- Holds a toothed-belt pulley on its shaft in a robot's arm, and keeps the belt from running off that end.
- Datum: the pulley's outer face, on the shaft's axis.
- Shaft: ends 0.5 mm below the face and has an M4 thread.
- Pulley: 20 teeth of 5 mm pitch, Ø30.7 over the teeth, with a fixed flange at its far end.
- Belt: 9 mm wide, its back running at Ø34.1, its edge 1 mm from the face.
- Free depth to the nearest wall: 4.5 mm, screw head included.
- Up to 3000 rpm; light side push from the belt.
- Two in each robot, 800 a year.

One disc does both jobs. At Ø36 it stands about 1 mm above the belt's back, so it works as the pulley's outer flange, and the pulley itself can stay open at this end for the belt to go on.

The shaft ends 0.5 mm short of the pulley's face. The washer therefore presses on the pulley and not on the shaft. A 4.5 mm hole takes an M4 button screw, whose head is 2.2 mm high. With 1.5 mm of sheet the stack is 3.7 mm, inside the 4.5 mm available.

It is laser-cut from 304 stainless, which needs no coating that the belt could wear off, and tumbled so that no burr cuts the belt's edge.

CAD program (build123d, mm):

```python
"""Pulley washer."""

import math
from collections import namedtuple
from build123d import *

CLEARANCE = {3: 3.4, 4: 4.5, 5: 5.5, 6: 6.6, 8: 9, 10: 11, 12: 13.5}


def point(axis, s, u=0, v=0):
    return Vector(*{"X": (s, u, v), "Y": (u, s, v), "Z": (u, v, s)}[axis[-1]])


def sign(face):
    return -1 if face[0] == "-" else 1


def polar(r, angle, at=(0, 0)):
    return (at[0] + r * math.cos(math.radians(angle)), at[1] + r * math.sin(math.radians(angle)))


def disc(d, at=(0, 0)):
    return [(*at, d / 2)]


def grown(outline, by):
    return [(u, v, r + by) for u, v, r in outline]


def arcs(outline):
    """Each corner of an outline as (u, v, r, first angle, sweep)."""
    if len(outline) == 1:
        return [(*outline[0], 0, 360)]
    normals = [math.degrees(math.atan2(b[1] - a[1], b[0] - a[0]) - math.acos((a[2] - b[2]) / math.dist(a[:2], b[:2]))) for a, b in zip(outline, outline[1:] + outline[:1])]
    return [(*c, come, (go - come) % 360 - 360 * (c[2] < 0)) for c, come, go in zip(outline, normals[-1:] + normals[:-1], normals)]


def sketch(axis, s, outline):
    if len(outline) == 1:
        return Face(Wire.make_circle(outline[0][2], Plane(point(axis, s, *outline[0][:2]), x_dir=point(axis, 0, 1), z_dir=point(axis, 1))))
    corners = [[point(axis, s, *polar(r, first + k * sweep / 2, (u, v))) for k in range(3)] for u, v, r, first, sweep in arcs(outline)]
    edges = []
    for here, after in zip(corners, corners[1:] + corners[:1]):
        if (here[0] - here[2]).length > 1e-6:
            edges.append(Edge.make_three_point_arc(*here))
        if (here[2] - after[0]).length > 1e-6:
            edges.append(Edge.make_line(here[2], after[0]))
    return Face(Wire(edges))


def pad(axis, a, b, outline, mode=Mode.ADD):
    return extrude(sketch(axis, a, outline), abs(b - a), dir=point(axis, 1 if b > a else -1), mode=mode)


def pocket(axis, a, b, outline):
    return pad(axis, a, b, outline, Mode.SUBTRACT)


def tapered(axis, outline, levels, edge=0, mode=Mode.ADD):
    """The outline drawn through levels (s, inset); edge rounds the last one."""
    solid = loft([sketch(axis, s, grown(outline, -inset)) for s, inset in levels], ruled=True, mode=Mode.PRIVATE).solid()
    if edge:
        solid = solid.fillet(edge, solid.faces().sort_by(Axis((0, 0, 0), point(axis, levels[-1][0] - levels[0][0])))[-1].edges())
    if mode != Mode.PRIVATE:
        add(solid, mode=mode)
    return solid


def broken(profile):
    """A turned profile (diameter, s) with the chamfers (diameter, s, size) worked in."""
    points = []
    for before, here, after in zip(profile[-1:] + profile[:-1], profile, profile[1:] + profile[:1]):
        for other in (before, after) if len(here) > 2 else (None,):
            k = here[2] / math.hypot((other[0] - here[0]) / 2, other[1] - here[1]) if other else 0
            points.append(tuple(h + k * (o - h) for h, o in zip(here[:2], other or here)))
    return points


def turned(axis, profile, at=(0, 0), mode=Mode.ADD):
    section = Face(Wire.make_polygon([point(axis, s, at[0] + d / 2, at[1]) for d, s in broken(profile)]))
    return revolve(section, Axis(point(axis, 0, *at), point(axis, 1)), mode=mode)


Seat = namedtuple("Seat", "name face top floor outline lead", defaults=(0,))  # a faced area, pocket or bore; lead chamfers its mouth at top
Holes = namedtuple("Holes", "name face s spots d depth thread head sink reamed through", defaults=(0, 0, 0, 0, False, False))


def drilled(name, face, s, spots, d, depth):
    return Holes(name, face, s, spots, d, depth, through=True)


def feature_solids(f):
    down = -sign(f.face)
    if isinstance(f, Seat):
        levels = [(f.top, -f.lead), (f.top + down * f.lead, 0), (f.floor, 0)]
        return [tapered(f.face, f.outline, levels, mode=Mode.PRIVATE) if f.lead else pad(f.face, f.top, f.floor, f.outline, Mode.PRIVATE)]
    mouth = f.thread or f.head
    steps = [(mouth, 0), (mouth, f.sink)] + [(f.d, f.sink), (f.d, f.depth)] * (f.depth > f.sink) if mouth else [(f.d, 0), (f.d, f.depth)]
    hole = turned(f.face, [(d, f.s + down * deep) for d, deep in [(0, 0), *steps, (0, f.depth)]], mode=Mode.PRIVATE)
    return [hole.moved(Location(point(f.face, 0, *spot))) for spot in f.spots]


def machine(features):
    for f in features:
        if isinstance(f, Seat):
            add(feature_solids(f), mode=Mode.SUBTRACT)
    for face in dict.fromkeys(f.face for f in features if isinstance(f, Holes)):
        add([hole for f in features if isinstance(f, Holes) and f.face == face for hole in feature_solids(f)], mode=Mode.SUBTRACT)


WASHER_T = 1.5
WASHER = disc(36)
thickness = WASHER_T
outline = WASHER
holes = [([(0, 0)], CLEARANCE[4])]
window = None

with BuildPart() as part:
    pad("Z", 0, thickness, outline)
    if window:
        pocket("Z", 0, thickness, window)
    machine([drilled("hole", "+Z", thickness, spots, d, thickness) for spots, d in holes])

result = part.part
```
